This part feeds ink evenly to the 100 mm slot of a laboratory coating head and carries the head on its holder. Positions are x from mid-length and y back from the lips. On its joint face lie a 0.2 mm shim, open over x ±50 and y 0 to 21, and an upper half, 120 x 36 mm, with a 0.2 mm lip and 45° bevel to be matched. Four M4 x 16 screws (heads 5.5 mm across, 4 mm high, 1.5 kN each) pass through at (±56, 23.5) and (±30, 31.5) and go 8 mm into the upper half. Two 4 x 10 mm dowels at (±54, 30) stand 4 mm out. The opposite face takes M5 screws, 6 mm deep, at (±45, 27), with nothing proud. A 3 mm tube enters the back through an M6 x 1 flat-bottomed fitting. Inks are solvent-based, at up to 2 bar; keep the volume near 2 mL. Make 200 a year.

Solvent inks and a lapped sealing face point to 316L, milled from flat bar, then ground and lapped. At 12 mm thick, the M5 holes, 10.3 mm deep to the drill's point, stop 1.7 mm short of the joint face.

The groove that spreads the ink is 6 mm wide, 4 mm deep and 100 mm long, ending at y = 21 with the shim's opening. It holds 2 mL, and its round bottom suits a ball mill and leaves no corner for ink. The M6 port is 12 mm deep with a flat seat; a 2 mm bore and a 3 mm riser join it to the middle of the groove.

A 16 mm screw with 8 mm in the upper half and 0.2 mm in the shim leaves 7.8 mm here, so the counterbores are 4.2 mm deep and sink the heads by 0.2 mm. At 6 mm across they leave 1 mm of wall at the ends. The dowel holes are reamed to 3.98 mm for a press fit, and run right through so that the dowels can be driven out.

The part in build123d (millimetres):

```python
"""Lower half."""

from math import radians, tan
from build123d import *

LENGTH = 120
DEPTH = 36
THICK = 12
BEVEL_ANGLE = 45
LIP_LAND = 0.2
EDGE_BREAK = 0.2
DRILL_POINT = 140
SLOT_WIDTH = 100
SLOT_LAND = 15  # from the lips to the manifold
DOWEL_X, DOWEL_Y = 54, 30
DOWEL_PLACES = [(-DOWEL_X, DOWEL_Y), (DOWEL_X, DOWEL_Y)]
PRESS_D = 3.98
LEG_SCREW_X, LEG_SCREW_Y = 56, 23.5
BACK_SCREW_X, BACK_SCREW_Y = 30, 31.5
SCREW_PLACES = [(-LEG_SCREW_X, LEG_SCREW_Y), (-BACK_SCREW_X, BACK_SCREW_Y),
                (BACK_SCREW_X, BACK_SCREW_Y), (LEG_SCREW_X, LEG_SCREW_Y)]
CLEARANCE_D, COUNTERBORE_D, COUNTERBORE_DEPTH = 4.3, 6, 4.2
HOLE_CHAMFER = 0.3
MANIFOLD_WIDTH, MANIFOLD_DEPTH = 6, 4  # holds 2 mL
MANIFOLD_Y = SLOT_LAND + MANIFOLD_WIDTH / 2
RISER_D, RISER_DEPTH = 3, 6.6  # its point ends with the feed bore and leaves no pocket
FEED_D = 2
PORT_D, PORT_PITCH = 6, 1  # M6 x 1 flat-bottom port for a flangeless tube fitting
PORT_THREAD, PORT_DEPTH = 10.5, 12  # less the tap's lead, 8 of full thread; the tightened tube screw takes 7
MOUNT_D, MOUNT_PITCH = 5, 0.8  # two M5 threads for the coater's holder
MOUNT_THREAD, MOUNT_DEPTH = 8, 9.5
MOUNT_X, MOUNT_Y = 45, 27
MOUNT_PLACES = [(-MOUNT_X, MOUNT_Y), (MOUNT_X, MOUNT_Y)]
BACK_FACE = Plane(origin=(0, DEPTH, -THICK / 2), x_dir=(1, 0, 0), z_dir=(0, 1, 0))
FACE_DOWN = Rotation(0, 180, 0)
MOUNT_FACE = Pos(0, 0, -THICK) * FACE_DOWN


def point_length(d):
    """Length of a drill's point."""
    return d / 2 / tan(radians(DRILL_POINT / 2))


def drilled(d, depth):
    """The room that a drill leaves under z = 0, at its full diameter down to depth."""
    with BuildPart() as hole:
        with BuildSketch(Plane.XZ):
            Polygon((0, 0), (0, -depth - point_length(d)), (d / 2, -depth), (d / 2, 0), align=None)
        revolve(axis=Axis.Z)
    return hole.part


def bevelled_bar():
    """The outside of a half. The edges of the joint face and the lip stay sharp."""
    with BuildPart() as bar:
        Box(LENGTH, DEPTH, THICK, align=(Align.CENTER, Align.MIN, Align.MIN))
        chamfer(bar.edges().group_by(Axis.Z)[-1], EDGE_BREAK)
        split(bisect_by=Plane.XY.offset(LIP_LAND).rotated((BEVEL_ANGLE, 0, 0)), keep=Keep.BOTTOM)
    return bar.part


radius = MANIFOLD_WIDTH / 2
with BuildPart() as half:
    add(mirror(bevelled_bar(), about=Plane.XY, mode=Mode.PRIVATE))
    # Clearance holes, and counterbores that sink the heads under the mounting face
    with Locations(*SCREW_PLACES):
        CounterSinkHole(CLEARANCE_D / 2, CLEARANCE_D / 2 + HOLE_CHAMFER, counter_sink_angle=90)
    with Locations(MOUNT_FACE), Locations(*SCREW_PLACES):
        CounterSinkHole(COUNTERBORE_D / 2, COUNTERBORE_D / 2 + EDGE_BREAK, COUNTERBORE_DEPTH, counter_sink_angle=90)
    # Dowel holes, right through so that the dowels can be driven out for lapping
    for face in (Location(), MOUNT_FACE):
        with Locations(face), Locations(*DOWEL_PLACES):
            CounterSinkHole(PRESS_D / 2, PRESS_D / 2 + HOLE_CHAMFER, counter_sink_angle=90)
    # Manifold: a round-bottomed groove as long as the slot is wide
    centre = Plane(origin=(0, MANIFOLD_Y, radius - MANIFOLD_DEPTH))
    with BuildSketch(centre):
        SlotOverall(SLOT_WIDTH, MANIFOLD_WIDTH)
    extrude(amount=MANIFOLD_DEPTH, mode=Mode.SUBTRACT)
    with BuildSketch(centre):
        SlotOverall(SLOT_WIDTH, MANIFOLD_WIDTH)
        split(bisect_by=Plane.XZ)
    revolve(axis=Axis(centre.origin, (1, 0, 0)), mode=Mode.SUBTRACT)
    # Riser from the feed bore into the middle of the manifold
    with Locations((0, MANIFOLD_Y)):
        add(drilled(RISER_D, RISER_DEPTH), mode=Mode.SUBTRACT)
    # Inlet: M6 x 1 thread, flat seat for the ferrule, feed bore
    with Locations(BACK_FACE):
        CounterSinkHole(PORT_D / 2, PORT_D / 2 + HOLE_CHAMFER, PORT_THREAD, counter_sink_angle=90)
        Hole((PORT_D - PORT_PITCH) / 2, PORT_DEPTH)
        Hole(FEED_D / 2, DEPTH - MANIFOLD_Y)
    # M5 mounting threads
    with Locations(MOUNT_FACE), Locations(*MOUNT_PLACES):
        CounterSinkHole(MOUNT_D / 2, MOUNT_D / 2 + HOLE_CHAMFER, MOUNT_THREAD, counter_sink_angle=90)
        add(drilled(MOUNT_D - MOUNT_PITCH, MOUNT_DEPTH), mode=Mode.SUBTRACT)

result = half.part
```
